The front end of a camera lens holds M49 x 0.75 filters and slides in and out as the lens focuses; unscrewing a tight filter must not loosen it. It mounts on a barrel whose front end is the datum: the bore there has 19.6 mm radius, a plain land of 20.35 mm radius runs 1.4 mm back, and an M41.5 x 0.5 thread lies from 1.8 to 4.5 mm back. Around it is a focus ring with 26.7 mm bore radius, whose front edge is 2.2 mm behind the datum at nearest focus and should still overlap it, and at infinity screw heads lie 4.3 mm behind the datum; a name ring 3.2 mm thick goes into the filter thread first and 3 mm must stay free, within 13 mm ahead of the datum, on 60,000 lenses a year.

Two coaxial threads and a close sliding gap call for turning: 6061-T6 tube, black anodised.

The outside has 26.5 mm radius, 0.2 mm clear of the focus ring. It runs 3.3 mm behind the datum. That keeps 1.1 mm of overlap at nearest focus and 1 mm from the screw heads at infinity.

The rear thread screws on until an inner shoulder meets the barrel's end. A radial M1.6 hole, 0.9 mm behind the datum, takes a set screw that bears on the plain land and locks the joint against a tight filter.

The floor for the name ring is 0.7 mm ahead of the datum. From there to the rim is 7.2 mm, so 4.0 mm stays free for filters. Reliefs 1 mm wide at the bottom of both threads let the tool run out. The rim steps in to 25.75 mm radius, 1.25 mm outside the thread's nominal radius.

The model, in OpenSCAD:

```openscad
// Nose. Z = 0 is its rear edge, 3.3 mm behind the barrel's front end, and +Z points to the front.
//
// INNER_Z, NOSE_Z and SET_SCREW_Z are heights above the lens's mounting flange, at nearest focus.

$fn = 96;

EDGE = 0.2;
RELIEF_W = 1;
RECESS = 0.1;
SCREW_D = 1.6;
INNER_Z = 12.6;
INNER_L = 21.7;
INNER_BORE_R = 19.6;
NOSE_Z = 31;
NOSE_L = 11.2;
NOSE_R = 26.5;
RIM_R = 25.75;
RIM_H = 2.35;
STEP_H = 0.65;
NOSE_FLOOR = 4;
FILTER_R = 24.5;
NOSE_THREAD_R = 20.75;
SET_SCREW_Z = 33.4;

seat = INNER_Z + INNER_L - NOSE_Z;
rim = NOSE_L - RIM_H;
eps = 0.1;

module nose() {
    rotate_extrude($fn = 360)
        polygon([
            [NOSE_THREAD_R, 0],
            [NOSE_R - EDGE, 0],
            [NOSE_R, EDGE],
            [NOSE_R, rim - STEP_H],
            [RIM_R, rim],
            [RIM_R, NOSE_L - EDGE],
            [RIM_R - EDGE, NOSE_L],
            [FILTER_R, NOSE_L],
            [FILTER_R, NOSE_FLOOR + RELIEF_W],
            [FILTER_R + RECESS, NOSE_FLOOR + RELIEF_W],
            [FILTER_R + RECESS, NOSE_FLOOR],
            [INNER_BORE_R, NOSE_FLOOR],
            [INNER_BORE_R, seat],
            [NOSE_THREAD_R + RECESS, seat],
            [NOSE_THREAD_R + RECESS, seat - RELIEF_W],
            [NOSE_THREAD_R, seat - RELIEF_W],
        ]);
}

module set_screw() {
    translate([0, NOSE_R + eps, SET_SCREW_Z - NOSE_Z])
        rotate([90, 0, 0])
            cylinder(d = SCREW_D, h = NOSE_R - NOSE_THREAD_R + EDGE + eps);
}

difference() {
    nose();
    set_screw();
}
```
